Needed: 200,000 covers a year for a plug-in optical module. The cover closes the latch side and carries the catch that holds the module in its cage. Datum: centre plane x 0, stop face y 0 (forward positive), label face z 0; mm.
- Closed section 13.55 x 8.55; nose to z 10.45.
- Cage tongue bears at y -2.5, 90 N rearward; catch within 2.65 x 2.6, 0.40 to 0.75 high.
- Housing: seam z 7.7, nose 9.75; inside 12.0 wide; rear skirts from y -35.9, undersides falling 20 degrees rearward; M1.6 screw holes x ±5.25, y 6.5, for screws with small flat heads 2.4 x 0.55; slots 3.0 wide, x ±3.125, where the optical barrels drop in from the seam: fill them, but leave the LC plugs their room below z 7.1.
- Seam contact at least every 7 mm.
- EMI gasket round the optical necks, y -3.65 to -2.65, free top z 8.1: squeeze it down to the seam.
- Optical necks 3.6: x ±3.125, z 4.75, held at y -5 and -2.1.
- Board face z 6.3, 11.5 wide, edges bare.
- Slider 4.2 wide, from z 8.3, travels 2.05 rearward; its head, 3.6 wide, stands up to z 10.4 at y 7.4 to 8.0 before it travels.
- Handle axle 0.8: y 8.6, z 8.7; its crank sweeps 1.9 round it.
- Grounding strip 0.15, y -8.4 to 0; anchor its ends, 6.6 apart.

With 90 N on a catch this small, I cast it in one piece with the cover, in nickel-plated zinc. The post is 1.8 mm wide at its front, 1.8 mm long and 0.65 mm high; its 2.8 mm² root sees 32 MPa of shear. Its rear slopes, so the tongue rides up as the module goes in.

The pull runs forward to two countersunk screws. The nose plate is only 0.65 mm thick, so a slab and ribs beneath make it 1.6 mm on the way to the screws. Two 20 degree toes reach 1 mm under the skirts, and the pull wedges them tighter.

Rails reach down to the board's bare edges. On their outer sides, five crush ribs a side, 6 mm apart, bite 0.04 mm into the housing walls for seam contact. The front ones stand at y -8; 4.35 mm ahead of them the cover squeezes the EMI gasket. It fills the housing's whole section, so the 9.15 mm of seam from there to the screws lies outside the shield. Half-round caps close on the optical necks. Two plugs fill the barrels' slots beside the slider's way and end at z 7.2, above the LC plugs.

A slot clears the slider, a window clears the crank and the slider's head, and two pockets take hooked ends of the grounding strip. All ribs stand in the die's opening direction, so a two-half die makes it without slides.

The part in build123d (millimetres):

```python
"""Cover."""

from math import cos, radians, sin, tan
from build123d import *

WIDTH = 13.55
HEIGHT = 8.55
OPENING_Y, INSIDE_W = -37.1, 11.95
POST_Y, POST_L, POST_H, POST_W, POST_TIP_W, POST_FLAT, POST_DRAFT = -2.5, 1.8, 0.65, 1.8, 1.3, 0.7, 3
EDGE_R, INSIDE_R, DRAFT = 0.3, 0.4, 0.6
PLAY = 0.1  # a side, in the fits of the castings
SKIRT_Y = -35.9
LIP_Z = 7.4
LIP_CHAMFER = 0.5
FOOT_Z = 6.5
SEAM_Z = 7.7
BULKHEAD_T = 1.0
ROOM_W = 12.0
TOE_L, TOE_T, TOE_SLOPE, TOE_BITE, TOE_GAP = 1.0, 0.7, 20, 0.02, 0.2
LAP_Z, CRUSH, CRUSH_R, CRUSH_TIP_R = 6.9, 0.04, 0.35, 0.25
CRUSH_Y, CRUSH_PITCH, CRUSH_RIBS = -20.0, 6.0, 5  # apart by a fifth of the 30 mm wavelength at 10 GHz
TOE_Y, TOE_Z, HEEL_Y = SKIRT_Y - TOE_L, SEAM_Z - TOE_L * tan(radians(TOE_SLOPE)), SKIRT_Y + TOE_T / tan(radians(TOE_SLOPE))
NOSE_W = 13.7
NOSE_Z = 10.4
NOSE_SEAM_Z = 9.75
STEP_T = 0.75
STOP_DRAFT = 3
NOSE_Y = 10.4
CHEEK_Y = 8.2
TAB_W = 10.6
CORNER_R = 0.6
NOSE_EDGE_R = 0.2
BRACE_W, BRACE_Z, SLAB_W, SLAB_Y = 7.3, 8.8, 11.8, 4.6
PORT_X = 6.25 / 2
PORT = 4.69
AXIS_Z = 4.75
CATCH_Y = 7.2
BAY_END_Y = CATCH_Y - 8.75
BARREL_D = 2.9
FLOOR_Z = AXIS_Z + PORT / 2
SADDLE_D = 3.62
SADDLE_T = 1.1
CAP_W = 11.2
CAP_T = 0.75
GASKET_T = 1.0
FLANGE_T = 0.7
HEADER_Y = -9.0
WALL_Y = BAY_END_Y - SADDLE_T
NECK_Y = WALL_Y - GASKET_T - FLANGE_T
CARD_W = 9.2
CARD_Z = HEIGHT - 2.25
BOARD_SHOULDER_Y = -32.0
LEDGE_W = 0.7
LEDGE_Y = -13.6
WIRE = 0.8
AXLE_Y, AXLE_Z = CHEEK_Y + WIRE / 2, 8.7
GROOVE_W, GROOVE_Y = WIRE + 2 * PLAY, AXLE_Y - PLAY / 2  # the spring keeps the axle on the groove's front wall
CHANNEL_W, CHANNEL_Z, SLOT_Y, RECESS_Y, RECESS_RAMP = 4.4, 8.25, -1.2, -3.3, 0.7
PRONG_GAP = 2.4
WEB_Z = 9.1
WINDOW_W, WINDOW_Y, WINDOW_END_Y = 4.1, 9.9, 5.1
SCREW_X, SCREW_Y, SCREW_HEAD_D = 5.25, 6.5, 2.4
SCREW_D = 1.6
SCREW_RIM = 0.15
STRIP = 0.15
COLLAR_R, COLLAR_RECESS, COLLAR_Y, COLLAR_GAP = 4 * STRIP, STRIP + PLAY / 4, -8.4, 6.6
LUG_X = 5.45
LUG_W = 1.4
LUG_Y = -5.9
LUG_L = 1.4
CLAW_Y, CLAW_L, CLAW_H, CLAW_BEND, CLAW_RELIEF = -6.2, 1.8, 0.45, 60, 0.2
CLAW_BOSS_W, CLAW_BOSS_L, CLAW_BOSS_Z = 2.8, 3.2, 7.3
FINGER_Y = -3.4
FINGER_ROOM = 0.2
COLLAR_W, COLLAR_H = WIDTH - 2 * COLLAR_RECESS, HEIGHT - 2 * COLLAR_RECESS
CLAW_FLAT = (CLAW_H - COLLAR_R * (1 - cos(radians(CLAW_BEND)))) / sin(radians(CLAW_BEND))
CLAW_X = COLLAR_GAP / 2 + CLAW_FLAT * cos(radians(CLAW_BEND)) + (COLLAR_R + STRIP) * sin(radians(CLAW_BEND))  # where its bend begins
CUT, HANGING = Mode.SUBTRACT, (Align.CENTER, Align.CENTER, Align.MAX)


def span(middle, length):
    return middle - length / 2, middle + length / 2


def row(count, pitch):
    return [(k - (count - 1) / 2) * pitch for k in range(count)]


def pad(width, ys, zs, x=0, r=0, draft=0, root=0, mode=Mode.ADD):
    """A rectangle sketched at zs[0] and extruded to zs[1], its lowest edges rounded by root; one each side if x is given."""
    with BuildPart() as feature:
        with BuildSketch(Plane.XY.offset(zs[0])):
            with Locations(*[(at, sum(ys) / 2) for at in {x, -x}]):
                RectangleRounded(width, abs(ys[1] - ys[0]), r) if r else Rectangle(width, abs(ys[1] - ys[0]))
        extrude(amount=zs[1] - zs[0], taper=draft)
        if root:
            fillet(feature.edges().group_by(Axis.Z)[0], root)
    add(feature.part, mode=mode)


def across(width, points, x=0, mode=Mode.ADD):
    """A side profile of (y, z) points extruded across the module; one each side if x is given."""
    with BuildSketch(*[Plane.YZ.offset(at - width / 2) for at in {x, -x}]) as side:
        Polygon(*points, align=None)
    extrude(side.sketch, width, dir=(1, 0, 0), mode=mode)


def bore(diameter, ys, z, xs):
    """Round cuts along the module."""
    with Locations(*[Location((x, sum(ys) / 2, z), (90, 0, 0)) for x in xs]):
        Cylinder(diameter / 2, ys[1] - ys[0], mode=CUT)


def collar_seat(face_z, inward):
    """The recess round both castings in which the collar lies, deeper toward the fingers' tips, and the two lugs on one face."""
    ys = COLLAR_Y - 2 * PLAY, 0
    with BuildPart() as recess:
        pad(WIDTH + 1, ys, span(HEIGHT / 2, HEIGHT + 1))
        for y, room in (ys[0], 0), (FINGER_Y, 0), (0, FINGER_ROOM):
            with BuildSketch(Plane.XZ.offset(-y)):
                with Locations((0, HEIGHT / 2)):
                    RectangleRounded(COLLAR_W - 2 * room, COLLAR_H - 2 * room, COLLAR_R)
        loft(ruled=True, mode=CUT)
        pad(COLLAR_GAP - 4 * PLAY, ys, span(HEIGHT, 2), mode=CUT)
    add(recess.part, mode=CUT)
    pad(LUG_W, span(LUG_Y, LUG_L), (face_z + inward * COLLAR_R, face_z), x=LUG_X, r=0.2)


def braces(room=0, mode=Mode.ADD):
    """Slab and ribs under the cover's nose, which carry the pull on the latch post to the screws; with room, their pocket."""
    for width, end_y in (SLAB_W, SLAB_Y), (BRACE_W, GROOVE_Y):
        pad(width + 2 * room, (STEP_T - PLAY, end_y + room), (NOSE_SEAM_Z, BRACE_Z - room), draft=2, mode=mode)


stop_top = (NOSE_Z - HEIGHT) * tan(radians(STOP_DRAFT))
inner_w, way_w, plate_y, cap_z = INSIDE_W - 2 * PLAY, CHANNEL_W + 2 * PLAY, SKIRT_Y + TOE_GAP, AXLE_Z + WIRE / 2 + PLAY
foot_w, rail_x = (inner_w - CARD_W) / 2 - 2 * PLAY, (inner_w - LEDGE_W) / 2
claw_z = HEIGHT - COLLAR_RECESS - CLAW_H - PLAY / 2
with BuildPart() as cover:
    # plate, and the raised nose whose rear face stops on the cage
    pad(WIDTH, (plate_y, 0), (SEAM_Z, HEIGHT))
    fillet(cover.edges().filter_by(Axis.Y).group_by(Axis.Z)[-1], EDGE_R)
    across(NOSE_W, [(0, SEAM_Z), (STEP_T, SEAM_Z), (STEP_T, NOSE_Z), (stop_top, NOSE_Z), (0, HEIGHT)])
    pad(NOSE_W, (STEP_T - CORNER_R, CHEEK_Y), (NOSE_SEAM_Z, NOSE_Z), r=CORNER_R)
    pad(TAB_W, (STEP_T, NOSE_Y), (NOSE_SEAM_Z, NOSE_Z), r=INSIDE_R)
    fillet(cover.edges().group_by(Axis.Z)[-1], NOSE_EDGE_R)
    collar_seat(HEIGHT, -1)
    braces()
    # rear lip, its feet beside the card, and the toes
    across(inner_w, [(OPENING_Y, LIP_Z), (OPENING_Y + STEP_T, LIP_Z), (OPENING_Y + BULKHEAD_T, SEAM_Z), (HEEL_Y, SEAM_Z), (HEEL_Y, HEIGHT),
                     (OPENING_Y + LIP_CHAMFER, HEIGHT), (OPENING_Y, HEIGHT - LIP_CHAMFER)])
    pad(foot_w, (OPENING_Y, BOARD_SHOULDER_Y + 1), (SEAM_Z, FOOT_Z), x=(inner_w - foot_w) / 2, draft=1)
    across(1, [(TOE_Y, TOE_Z + TOE_BITE), (plate_y, SEAM_Z + TOE_GAP * tan(radians(TOE_SLOPE)) + TOE_BITE), (HEEL_Y, SEAM_Z), (TOE_Y, TOE_Z - TOE_T)],
           x=WIDTH / 2 - 0.5)
    # rails that hold the board on its ledges and lap the seam, with their crush ribs
    pad(LEDGE_W, (BOARD_SHOULDER_Y, LEDGE_Y), (SEAM_Z, CARD_Z), x=rail_x, draft=1)
    pad(LEDGE_W, (LEDGE_Y - 1, NECK_Y - CAP_T / 2), (SEAM_Z, LAP_Z), x=rail_x, draft=1)
    with Locations(*[(x, CRUSH_Y + y, SEAM_Z) for x in span(0, ROOM_W + 2 * (CRUSH - CRUSH_R)) for y in row(CRUSH_RIBS, CRUSH_PITCH)]):
        Cone(CRUSH_TIP_R, CRUSH_R, SEAM_Z - LAP_Z, align=HANGING)
    # caps of the saddles, with room ahead to swing in, and plugs that fill the barrels' slots
    for y in NECK_Y - SADDLE_T + PLAY / 2, WALL_Y + PLAY / 2:
        pad(CAP_W, (y, y + CAP_T), (SEAM_Z, AXIS_Z + PLAY), draft=DRAFT)
    bore(SADDLE_D, (HEADER_Y, BAY_END_Y), AXIS_Z, (-PORT_X, PORT_X))
    pad(BARREL_D - PLAY, (WALL_Y + CAP_T / 2, STEP_T), (SEAM_Z, FLOOR_Z + PLAY), x=PORT_X, draft=1)
    # pockets of the collar's claws
    pad(CLAW_BOSS_W, (CLAW_Y - CLAW_BOSS_L / 2, NECK_Y - CAP_T), (SEAM_Z, CLAW_BOSS_Z), x=COLLAR_GAP / 2 + STRIP, draft=3)
    with BuildSketch(Plane.XZ.offset(-CLAW_Y)):
        with Locations((CLAW_X, claw_z)):
            Rectangle(CLAW_X - COLLAR_GAP / 2 + 2 * PLAY, HEIGHT - claw_z, align=(Align.MAX, Align.MIN))
        with Locations((CLAW_X, HEIGHT - COLLAR_RECESS - COLLAR_R)):
            Circle(COLLAR_R, mode=CUT)
        mirror(about=Plane.YZ)
    extrude(amount=CLAW_L / 2 + CLAW_RELIEF, both=True, mode=CUT)
    # way of the slider with a web between its prongs and a lead-in, latch post
    pad(way_w, (SLOT_Y, NOSE_Y), (FLOOR_Z, WEB_Z), mode=CUT)
    pad(way_w, (STEP_T, NOSE_Y), (WEB_Z, NOSE_SEAM_Z), mode=CUT)
    pad((way_w - PRONG_GAP) / 2 + 1.5 * PLAY, (SLOT_Y, STEP_T), (WEB_Z, NOSE_SEAM_Z), x=(way_w + PRONG_GAP - 3 * PLAY) / 4, mode=CUT)
    across(way_w, [(SLOT_Y, CHANNEL_Z - 2 * PLAY), (SLOT_Y - 4 * PLAY, CHANNEL_Z), (RECESS_Y, CHANNEL_Z), (RECESS_Y - RECESS_RAMP, HEIGHT), (SLOT_Y, HEIGHT)],
           mode=CUT)
    with BuildSketch(Plane.XY.offset(CHANNEL_Z)):
        Polygon((POST_W / 2, POST_Y), (-POST_W / 2, POST_Y), (-POST_TIP_W / 2, POST_Y - POST_L), (POST_TIP_W / 2, POST_Y - POST_L), align=None)
    extrude(amount=HEIGHT + POST_H - CHANNEL_Z)
    across(POST_W, [(POST_Y - POST_FLAT, HEIGHT + POST_H), (POST_Y - POST_L, HEIGHT + POST_H), (POST_Y - POST_L, HEIGHT)], mode=CUT)
    across(POST_W, [(POST_Y, HEIGHT), (POST_Y, HEIGHT + POST_H), (POST_Y - POST_H * tan(radians(POST_DRAFT)), HEIGHT + POST_H)], mode=CUT)
    # window of the crank, caps of the axle, screw seats
    pad(WINDOW_W, (WINDOW_END_Y, WINDOW_Y), (NOSE_SEAM_Z, NOSE_Z), draft=-1, mode=CUT)
    pad((TAB_W - WINDOW_W) / 2, span(GROOVE_Y, WIRE), (NOSE_SEAM_Z, cap_z), x=(TAB_W + WINDOW_W) / 4, draft=3)
    pad(TAB_W, span(GROOVE_Y, GROOVE_W), (CHANNEL_Z, cap_z), mode=CUT)
    with Locations(*[(x, SCREW_Y, NOSE_Z - SCREW_RIM + PLAY / 2) for x in (-SCREW_X, SCREW_X)]):
        CounterSinkHole(SCREW_D / 2 + PLAY, (SCREW_HEAD_D + PLAY) / 2, NOSE_Z - NOSE_SEAM_Z, 90)

result = cover.part
```
